On a stroke counter's shaft sits a crank that drives a rocker, takes a return spring and stops the lever. Datum: the axis and a plane 3.3 mm left of the end wall, right positive. The stainless shaft widens from 1.95 mm at 0 to 2.9 mm at +1; it must not turn in the crank or pull out to the right. The rocker lies from −1.4 to −0.2 mm, with a 1.6 mm slot for a pin 6.8 mm off axis. A wheel's star ends at −0.32, with a gate scar up to 0.5 mm high within 2.1 mm radius. Three fixed posts, 4.6 mm wide with round inner ends, stand 6.5 mm out, 120° apart. Travel is 50° to a hard stop, with 4° spare at rest. The spring's coil is 2.75 mm long and 6.39 mm inside when wound, and its last turn lies in a seat 0.3 mm deep in the end wall; its leg bears 7 to 17 N mm at +1.1. The stop takes 500 N mm. Housing: 9.1 mm radius. 100,000 a year.

The shaft must neither turn nor pull out, and there is no room for a screw. So I die-cast the crank in zinc round a knurl on the shaft.

It is a 0.8 mm plate, 17 mm across, with three notches for the posts. The arms between them share the stop: 500/(3 × 6.5) = 26 N each. They are 2.3 mm wide at the neck, with rounded roots. The notches leave 4° free at the rest end.

One arm carries a 1.5 mm pin that stands out 1.3 mm on both sides: to the left it drives the rocker, to the right it holds the spring's leg. A hub of 6.2 mm guides the coil with 0.19 mm to spare when it is wound tight. The hub tapers 2° for the die and has a 0.2 mm radius at its root. A hollow 0.3 mm deep in the left face keeps the wheel's gate scar from touching.

The model, in FreeCAD:

```python
"""Crank. Three arms that stop on the posts. One carries the pin, which drives the rocker on one side and takes the spring on the other."""

from math import cos, hypot, radians, sin, tan

import FreeCAD as App
import Part
from FreeCAD import Vector

DRAFT = 0.5
PLAY, FINE_PLAY = 0.1, 0.05  # across the bearings of the drive and of the register, off the shaft; the drive is greased, the register runs dry
GAP = 0.1  # on each side of a piece that moves
EDGE_R = 0.2
BARREL_L = 24
END_WALL = 1.2
FLOOR = BARREL_L - END_WALL
POST_R = 6.5
POST_D, STOP_AT = 4.6, 60  # a post's width, and its angle from the pin in mid stroke
BEARING_D = 3
BORE_D = 2
STROKE, REST_SLACK = 50, 4  # at rest the crank stands off its stops, so that the spring presses the rocker home in the wheel's star
STAR_ROOT_R = 2.1
CRANK_R, CRANK_PIN_D, CRANK_PIN_L = 6.8, 1.5, 1.3
CRANK_D, CRANK_T, CRANK_HUB_D, CRANK_FILLET, CRANK_Z = 17, 0.8, 6.2, 0.4, 19.5
CRANK_RELIEF_H = 0.3  # clears the scar of the gate on the star's end
POST_PLAY = 0.2  # between the crank and a post's round end
SHAFT_D, SPINDLE_D = BEARING_D - PLAY, BORE_D - FINE_PLAY
SHAFT_CONE_L = 1


def polar(radius, angle):
    return Vector(radius * cos(radians(angle)), radius * sin(radians(angle)), 0)


def make_shaft_seat():
    """The crank's seat has a knurl, drawn plain."""
    thin, thick, top = SPINDLE_D / 2, SHAFT_D / 2, FLOOR - CRANK_Z
    cone = Part.makeCone(thin, thick, SHAFT_CONE_L)
    return cone.fuse(Part.makeCylinder(thick, top - SHAFT_CONE_L, Vector(0, 0, SHAFT_CONE_L)))


# what a post sweeps, seen from the crank
inner, full, rest = POST_R - POST_PLAY, -STROKE / 2, STROKE / 2 + REST_SLACK
corners = [polar(inner, full), polar(CRANK_D, full), polar(CRANK_D, rest), polar(inner, rest)]
notch = (
    Part.Face(Part.makePolygon(corners + corners[:1]))
    .makeOffset2D(POST_D / 2)
    .extrude(Vector(0, 0, CRANK_T))
)

arms = Part.makeCylinder(CRANK_D / 2, CRANK_T).rotated(Vector(0, 0, 0), Vector(0, 0, 1), STOP_AT)
for k in range(3):
    arms = arms.cut(notch.rotated(Vector(0, 0, 0), Vector(0, 0, 1), STOP_AT + k * 120))
tips = [e for e in arms.Edges if hypot(e.CenterOfMass.x, e.CenterOfMass.y) > CRANK_D / 2 - 0.01]
arms = arms.makeFillet(CRANK_FILLET, tips)

hub_h = FLOOR - CRANK_Z - CRANK_T
hub = Part.makeCone(
    CRANK_HUB_D / 2,
    CRANK_HUB_D / 2 - hub_h * tan(radians(4 * DRAFT)),
    hub_h,
    Vector(0, 0, CRANK_T),
)
relief = Part.makeCone(STAR_ROOT_R + GAP, STAR_ROOT_R, CRANK_RELIEF_H)
pin = Part.makeCylinder(CRANK_PIN_D / 2, CRANK_T + 2 * CRANK_PIN_L, Vector(CRANK_R, 0, -CRANK_PIN_L))

crank = arms.fuse(hub).removeSplitter()
hub_foot = min(crank.Edges, key=lambda e: e.CenterOfMass.distanceToPoint(Vector(0, 0, CRANK_T)))
crank = (
    crank.makeFillet(EDGE_R, [hub_foot])
    .cut(relief)
    .fuse(pin)
    .cut(make_shaft_seat())
    .removeSplitter()
)

result = crank
Part.show(result)
```
